Under a spraying drone's tank hang the pump and two radars. One carrier should hold all three. x is sideways, y aft, from midway between the two cross bars of the landing gear; heights from the underside of the clips on those bars, where the carrier hangs by M4 at (±72, ±48).

The pump, 0.39 kg, hangs below on four M4 threads at (±22, -12) and (±22, 52). The obstacle radar, 68 wide and 78 high, 90 g, looks forward. Its back is upright at y = -92, with M3 threads at x = ±16, 65.5 below the clips. Midway across the back, and 24 below its centre, its cable socket stands out 13 mm, from 83 to 96 below the clips. The terrain radar, 80 x 56 mm, 80 g, looks down from (-130, -60), with M3 threads at (-158, -42) and (-102, -42).

Expect rotor vibration, 3 g landings, spray and mud. One per aircraft, 200 a year.

All the units are light: together 0.56 kg, about 16 N at 3 g. So mass and simplicity matter more than strength, and one bent sheet replaces three brackets. It is 2 mm 5052, cut by laser, which bends without cracking and stands the wet.

The level part is 160 mm wide and 158 long, enough to join the four clips with the pump between them. A wing, 56 mm deep, reaches out to x = -170 and backs the whole terrain radar. At the front a tab 56 mm wide bends down with a 2 mm inside radius. Its front face is at y = -92, and it ends 77.5 mm below the clips, 12 past the radar's screws and 5.5 short of its socket. A 3 mm slot on each side of the tab keeps the bend from tearing the plate's edge.

Four large slots take out about 41 g. They lie between the screw holes.

The part in build123d (millimetres):

```python
"""Gear plate. Its top lies on z = 0; the tab carries the obstacle radar."""

from build123d import *

CLEAR = {3: 3.4, 4: 4.5, 5: 5.5, 6: 6.6}  # clearance holes
LEG_Y = 66
CROSS_Z = 238
GEAR_T, GEAR_W, GEAR_L, GEAR_Z, CLIP_X, CLIP_ARM = 2, 160, 176, CROSS_Z - 10.5, 72, 18
RADAR_Z = 162
TAB_W = 56
TAB_END = 150
TAB_BEND = 2
RADAR_SCREWS = (-16, 16)
ALTIMETER_X = -130
ALTIMETER_Y = -60
ALTIMETER_L = 80
ALTIMETER_W = 56
ALTIMETER_SCREWS = ((-28, 18), (28, 18))
PUMP_Y = 20
PUMP_SCREWS = [(sx * 22, sy * 32) for sx in (1, -1) for sy in (1, -1)]
SUB = Mode.SUBTRACT


def rod(d, start, way, length):
    """A plain cylinder: a hole's or a pin's shape."""
    return Solid.make_cylinder(d / 2, length, Plane(start, z_dir=way))


ALONG = (0, 1, 0)
P_CLIPS = [(sx * CLIP_X, sy * (LEG_Y - CLIP_ARM)) for sx in (1, -1) for sy in (1, -1)]
GEAR_FRONT = -GEAR_L / 2
TAB_FACE = GEAR_FRONT - TAB_BEND - GEAR_T


def gear_outline():
    """The level part: pump in the middle, a wing for the terrain radar, and a relief each side of the tab."""
    with BuildSketch() as plate:
        with Locations((0, GEAR_FRONT)):
            Rectangle(GEAR_W, GEAR_L - 18, align=(Align.CENTER, Align.MIN))
            Rectangle(ALTIMETER_L / 2 - ALTIMETER_X, ALTIMETER_W, align=(Align.MAX, Align.MIN))
        fillet(plate.vertices(), 6)
        with Locations((TAB_W / 2 + 1.5, GEAR_FRONT), (-TAB_W / 2 - 1.5, GEAR_FRONT)):
            SlotOverall(8, 3, rotation=90, mode=SUB)
        with Locations((0, -48)):
            SlotOverall(100, 36, mode=SUB)
        with Locations((0, PUMP_Y), (55, 8), (-55, 8)):
            SlotOverall(58, 28, rotation=90, mode=SUB)
        with Locations(*P_CLIPS, *[(x, PUMP_Y + y) for x, y in PUMP_SCREWS]):
            Circle(CLEAR[4] / 2, mode=SUB)
        with Locations(*[(ALTIMETER_X + x, ALTIMETER_Y + y) for x, y in ALTIMETER_SCREWS]):
            Circle(CLEAR[3] / 2, mode=SUB)
    return plate.sketch


drop = TAB_END - GEAR_Z
with BuildPart() as plate:
    extrude(gear_outline(), -GEAR_T)
    with BuildSketch(Plane.YZ) as bend:
        with Locations((GEAR_FRONT, -GEAR_T - TAB_BEND)):
            Circle(TAB_BEND + GEAR_T)
            Circle(TAB_BEND, mode=SUB)
            Rectangle(10, 10, align=(Align.MAX, Align.MIN), mode=Mode.INTERSECT)
        with Locations((TAB_FACE, drop)):
            Rectangle(GEAR_T, -drop - GEAR_T - TAB_BEND, align=(Align.MIN, Align.MIN))
    extrude(bend.sketch, TAB_W / 2, both=True)
    add([rod(CLEAR[3], (x, TAB_FACE, RADAR_Z - GEAR_Z), ALONG, GEAR_T) for x in RADAR_SCREWS], mode=SUB)

result = plate.part
```
